- Clamps the outer ring of the wrist bearing in a welding robot's forearm. One per robot, 2,000 a year.
- Outer ring: 51 mm outside, 44.7 mm inside. It stands 0.045 to 0.12 mm proud of the boss round it, and must be gripped at both limits.
- Boss: about 68.5 mm across, six M3 threads on a 59 mm circle, 7 mm deep.
- Turning inside it: the inner ring, 44.6 mm across, and a 43.5 mm shaft shoulder.
- Turning above it: a gear, 4.3 mm from the ring's face. Button heads of M3 screws are 1.65 mm high.
- End load on the bearing: about 280 N. Lies in grease.

There are 4.3 mm up to the gear, and the screw heads need 1.65. A 2 mm plate leaves 0.65 mm of running clearance, so that is the thickness.

The plate works as a stiff spring. It lies on the ring, not on the boss, and the screws draw it down over whatever the ring stands proud. Even the lowest ring, at 0.045 mm, is still gripped. For this I want a tougher steel than plain sheet, so it is S355.

The 47 mm bore covers 2 mm of the outer ring all round and stays 1.2 mm clear of the inner one. The outside is 68 mm, within the boss. Six 3.4 mm holes share the end load at under 50 N each, which is little for M3.

It is a flat ring with no bends: laser-cut, then tumbled, so that no burr holds it off the bearing. In grease it needs no coating.

The part in build123d (millimetres):

```python
"""J5 retainer."""

import math
from dataclasses import dataclass
from build123d import *

def polar(r, angle, centre=(0, 0)):
    return centre[0] + r * math.cos(math.radians(angle)), centre[1] + r * math.sin(math.radians(angle))


def bolt_circle(d, count, start=0, centre=(0, 0)):
    return [polar(d / 2, start + 360 * k / count, centre) for k in range(count)]


def oblong(u0, u1, v0, v1):
    return [(u0, v0), (u1, v0), (u1, v1), (u0, v1)]


CLEAR = {3: 3.4, 4: 4.5, 5: 5.5, 6: 6.6, 8: 9, 10: 11, 12: 13.5, 16: 18}
J5_RING_PCD = 59
J5_RING_BOLTS = bolt_circle(J5_RING_PCD, 6, 30)
CUT = Mode.SUBTRACT


def point(axis, level, at=(0, 0)):
    """The point at that level along the axis; at holds the other two coordinates in their order."""
    u, v = at[:2]
    return Vector({"X": (level, u, v), "Y": (u, level, v), "Z": (u, v, level)}[axis[-1]])


def across(axis, level):
    """The sketch plane across an axis."""
    flat = {"X": Plane.YZ, "Y": Plane.XZ, "Z": Plane.XY}[axis[-1]]
    return Plane(point(axis, level), flat.x_dir, flat.z_dir)


def corners(points, r=0):
    """Start, middle and end of the arc at each corner (u, v) or (u, v, radius) of an outline."""
    found = []
    for before, here, after in zip(points[-1:] + points[:-1], points, points[1:] + points[:1]):
        p, radius = Vector(*here[:2]), here[2] if len(here) > 2 else r
        back, ahead = (Vector(*before[:2]) - p).normalized(), (Vector(*after[:2]) - p).normalized()
        half = math.radians(back.get_angle(ahead)) / 2
        leg = radius / math.tan(half)
        found.append((p + back * leg, p + (back + ahead).normalized() * (radius / math.sin(half) - radius) if radius else p, p + ahead * leg))
    return found


def anticlockwise(points):
    return points if sum(a[0] * b[1] - b[0] * a[1] for a, b in zip(points, points[1:] + points[:1])) > 0 else points[::-1]


def outline(points, r=0):
    arcs = corners(anticlockwise(points), r)
    with BuildLine() as rim:
        for (start, middle, end), following in zip(arcs, arcs[1:] + arcs[:1]):
            if (end - start).length > 1e-6:
                ThreePointArc(start, middle, end)
            if (following[0] - end).length > 1e-6:
                Line(end, following[0])
    face = Face(rim.wire())
    return face if face.normal_at().Z > 0 else -face


def prism(axis, sketch, a, b, draft=0, edge=0, mode=Mode.ADD):
    """Extrudes a sketch from level a to level b, narrowing by the draft; the far edge is rounded."""
    plane = across(axis, a)
    with BuildPart() as feature:
        extrude(sketch, abs(b - a), dir=(0, 0, 1), taper=draft)
        if edge:
            fillet(feature.faces().sort_by(Axis.Z)[-1].edges(), edge)
        if plane.z_dir.dot(point(axis, b - a)) < 0:
            mirror(about=Plane.XY, mode=Mode.REPLACE)
    add(plane.location * feature.part, mode=mode)


def machine(features):
    for feature in features:
        feature.cut()


K_FACTOR = 0.38


def allowance(t, angle=90):
    """Length of a bend in the flat; the inside radius is one thickness."""
    return math.radians(abs(angle)) * t * (1 + K_FACTOR)


@dataclass
class Sheet:
    """A flat blank on z = 0. Holes are (d, spots); a bend is (from, to, angle) and folds what lies left of it, outer flanges first."""
    t: float
    edge: list
    holes: list = ()
    windows: list = ()
    bends: list = ()
    taps: list = ()
    cuts: list = ()


def bend_frame(a, b):
    return Location(Plane((*a, 0), Vector(*b) - Vector(*a), (0, 0, 1)))


def bend_move(t, a, b, angle):
    """Takes a flange from the flat to its folded place."""
    frame, centre = bend_frame(a, b), Pos(0, -allowance(t, angle) / 2, 2 * t if angle > 0 else -t)
    return frame * centre * Rot(angle, 0, 0) * centre.inverse() * Pos(0, -allowance(t, angle), 0) * frame.inverse()


def soft(points, r):
    """An outline whose corners, where they name no radius, have this one."""
    return [p if len(p) > 2 else (*p, r) for p in points]


J5_RETAINER = Sheet(2, soft(oblong(-34, 34, -34, 34), 34), [(CLEAR[3], J5_RING_BOLTS), (47, [(0, 0)])])  # clamps the outer ring
sheet = J5_RETAINER

t = sheet.t
with BuildPart() as piece:
    prism("Z", outline(sheet.edge), 0, t)
    for window in sheet.windows:
        prism("Z", outline(window), 0, t, mode=CUT)
    for d, spots in (*sheet.holes, *sheet.taps):
        with Locations(*spots):
            Cylinder(d / 2, 3 * t, mode=CUT)
    machine(sheet.cuts)
    for a, b, angle in sheet.bends:
        frame, half, span = bend_frame(a, b), allowance(t, angle) / 2, math.dist(a, b)
        extrude(frame * outline(oblong(-0.01, span + 0.01, -half, half)), t, dir=(0, 0, 1), mode=CUT)
        body, flange = sorted(piece.solids(), key=lambda s: Plane(frame).to_local_coords(s.center()).Y)
        ends = [f for f in body.faces() if all(abs(Plane(frame).to_local_coords(Vector(v)).Y + half) < 1e-4 for v in f.vertices())]
        hinge = Axis((0, -half, 2 * t if angle > 0 else -t), (angle, 0, 0)).located(frame)
        add(body, mode=Mode.REPLACE)
        revolve(ends, hinge, abs(angle))
        add(bend_move(t, a, b, angle) * flange)

result = piece.part
```
